The driven wheels of a small toy each have a soft tyre and need a centre that joins it to the axle. Depths are from the wheel's outer face.

Axle: its end is flush with that face, 2.0 mm in diameter, knurled to 2.15, with a 3 mm shoulder at 5.65 mm. The turret's wall follows at 6.25 mm and must not be touched.

Tyre: TPE, 18.5 mm across and 5 mm wide. It has an outer wall 1.5 mm thick with a 5.8 mm hole, then a seat of 11.5 mm bore to a depth of 4.1 mm, then a lip that closes inwards. Six grooves in the seat, 1.2 mm wide, take the drive. It is stretched on by hand, without glue.

Loads: 8 N down when a child leans on the toy; 32 N mm if the motor stalls and one wheel takes it all. 100,000 a year, in a colour that shows.

I mould the hub in polypropylene, tough enough to be pressed over a knurl without cracking and easily coloured.

The rim is 12 mm across, so the tyre stretches by 0.5 mm and grips. It ends at 4.1 mm, where the tyre's lip snaps in behind it. Grip alone might slip at stall, so six ribs, 1.2 mm wide and 0.6 mm high, fill the grooves. At about 6.3 mm radius, 32 N mm is 5 N, under 1 N a rib.

A 5.8 mm boss fills the hole in the tyre's outer wall and shows as the wheel's centre. Behind the wall a 1.2 mm web joins the rim, also 1.2 mm thick, to a 4.6 mm sleeve. The back is hollow so that no section is thick enough to sink.

The sleeve runs the full 5.65 mm to the axle's shoulder. That gives the 1.95 mm bore its longest grip and leaves 0.6 mm to the turret's wall.

The model, in build123d:

```python
"""Hub."""

from build123d import *

WALL = 1.2
LEAD_IN, SEAT_LEAD_IN = 0.3, 0.15  # the smaller one where a bore stops on a shoulder
SHAFT_D = 2.0
TIGHT = 0.05
PRESS_BORE = SHAFT_D - TIGHT
GEAR_HUB_D = 4.6
TYRE_W = 5
WHEEL_FACE = 16.25
HUB_D = 5.8
RIM_D = 12
TYRE_WALL = 1.5
BOX_W = 20
RIM_END, KEYS, KEY_W, KEY_H = 0.9 - TYRE_W, 6, 1.2, 0.6
HUB_GAP = 0.6  # from the box; each hub is pressed to a shoulder of the axle
HUB_L = WHEEL_FACE - BOX_W / 2 - HUB_GAP


def outline(points, plane=Plane.XZ):
    with BuildSketch(plane) as sketch:
        with BuildLine():
            Polyline(*points, close=True)
        make_face()
    return sketch.sketch


def level(z):
    return Plane.XY.offset(z)


def hub_keys():
    # Ribs on the hub's rim drive the tyre
    with BuildSketch(level(-TYRE_WALL)) as keys:
        with PolarLocations(RIM_D / 2 + KEY_H, KEYS):
            Rectangle(KEY_H + 1, KEY_W, align=(Align.MAX, Align.CENTER))
    return keys.sketch


# The outer face is z = 0; rim and web lie inside the tyre
bore, boss, rim = PRESS_BORE / 2, HUB_D / 2, RIM_D / 2
with BuildPart() as hub:
    revolve(outline([(bore + 0.1, 0), (boss - 0.15, 0), (boss, -0.15), (boss, -TYRE_WALL), (rim - LEAD_IN, -TYRE_WALL), (rim, -TYRE_WALL - LEAD_IN), (rim, RIM_END),
                     (rim - 1.1, RIM_END), (rim - WALL, -TYRE_WALL - WALL), (GEAR_HUB_D / 2 + 0.1, -TYRE_WALL - WALL), (GEAR_HUB_D / 2, -HUB_L),
                     (bore + SEAT_LEAD_IN, -HUB_L), (bore, LEAD_IN - HUB_L), (bore, -0.1)]), Axis.Z)
    extrude(hub_keys(), amount=RIM_END + TYRE_WALL)

result = hub.part
```
